- 300 a year, for the latch drive of a wafer pod opener.
- The plate holds the gearmotor in line with the spindle above it and carries two sensor brackets.
- Datum: spindle axis, at the plate's top; mm.
- Gearmotor, below: 40 wide, from Y −18 to Y 40. On the axis it has a boss 13.96 across and 2 high. M4 threads, 8 deep, at (±14, −10) and (±14, 30).
- Four hexagonal spacers, above: at (±22.5, ±22.5), each with a spigot 5.98 across and 2 long, and an M4 thread inside.
- Sensor brackets, above: slotted feet for M3 screws at (35.7, −16.5) and (42.9, −16.5), and at the same places turned by 180°. The feet reach out to X ±46.8.
- Room: a hub 22 across turns 1 above the plate.
- Load: 1.7 N m from the motor, which weighs 0.36 kg.

The motor's shaft and the spindle meet in a rigid hub, so the plate has to centre the motor. I laser cut it from 4.76 mm 6061 aluminium. A laser edge is too rough for a locating fit, so the 14 mm bore for the motor's boss and the four 6 mm spacer seats are reamed in one set-up.

- **Spacer screws:** the rear two heads reach in to 18 mm from the middle, but the gearbox covers the plate out to 20 mm. All four are therefore countersunk flush from below and go in before the motor. The countersink leaves 3.3 mm of reamed hole for the 2 mm spigot.
- **Motor screws:** they pass down through 4.5 mm holes, because the boss does the centring.
- **Sensors:** four M3 threads run through the plate, with more than nine turns each, so the brackets need no nuts.
- **Outline:** 104 x 69 mm with R6 corners. The width leaves 5 mm beyond the brackets' feet.

CAD program (CadQuery, mm):

```python
"""Motor plate. z = 0 is its underside, 4.76 below the brief's datum; x = y = 0 is the spindle axis."""

import cadquery as cq


def corners(x, y):
    return [(x, y), (-x, y), (-x, -y), (x, -y)]


SIDES = (1, -1)
M4_CLEAR = 4.5
M4_COUNTERSINK = 9
MOUNT_SQUARE = 45
MOUNT_SCREWS = corners(MOUNT_SQUARE / 2, MOUNT_SQUARE / 2)
HOUSING_R = 6
SPACER_SEAT_D = 6
MOTOR_PLATE_W, MOTOR_PLATE_FRONT, MOTOR_PLATE_BACK, MOTOR_PLATE_T = 104, -31, 38, 4.76
MOTOR_BOSS_D = 14
MOTOR_SCREWS = [(x, y + 10) for x, y in corners(14, 20)]
BEAM_R = 22.5
SENSOR_HOLE_X = 13.8
BRACKET_X = BEAM_R + SENSOR_HOLE_X + 3
BRACKET_SCREWS = [(BRACKET_X + side * 3.6, -16.5) for side in SIDES]
BRACKET_THREADS = [(side * x, side * y) for side in SIDES for x, y in BRACKET_SCREWS]


plate = (
    cq.Workplane("XY", origin=(0, MOTOR_PLATE_FRONT, 0))
    .box(MOTOR_PLATE_W, MOTOR_PLATE_BACK - MOTOR_PLATE_FRONT, MOTOR_PLATE_T, centered=(True, False, False))
    .edges("|Z")
    .fillet(HOUSING_R)
    .faces(">Z")
    .workplane(origin=(0, 0, 0))
    .hole(MOTOR_BOSS_D)  # reamed: it centres the gearmotor's boss under the spindle
    .pushPoints(MOTOR_SCREWS)
    .hole(M4_CLEAR)
    .faces("<Z")
    .workplane(origin=(0, 0, 0))
    .pushPoints(MOUNT_SCREWS)  # reamed for the spacers' spigots
    .cskHole(SPACER_SEAT_D, M4_COUNTERSINK, 90)
    .faces(">Z")
    .workplane(origin=(0, 0, 0))
    .pushPoints(BRACKET_THREADS)  # M3
    .hole(3)
)

result = plate
```
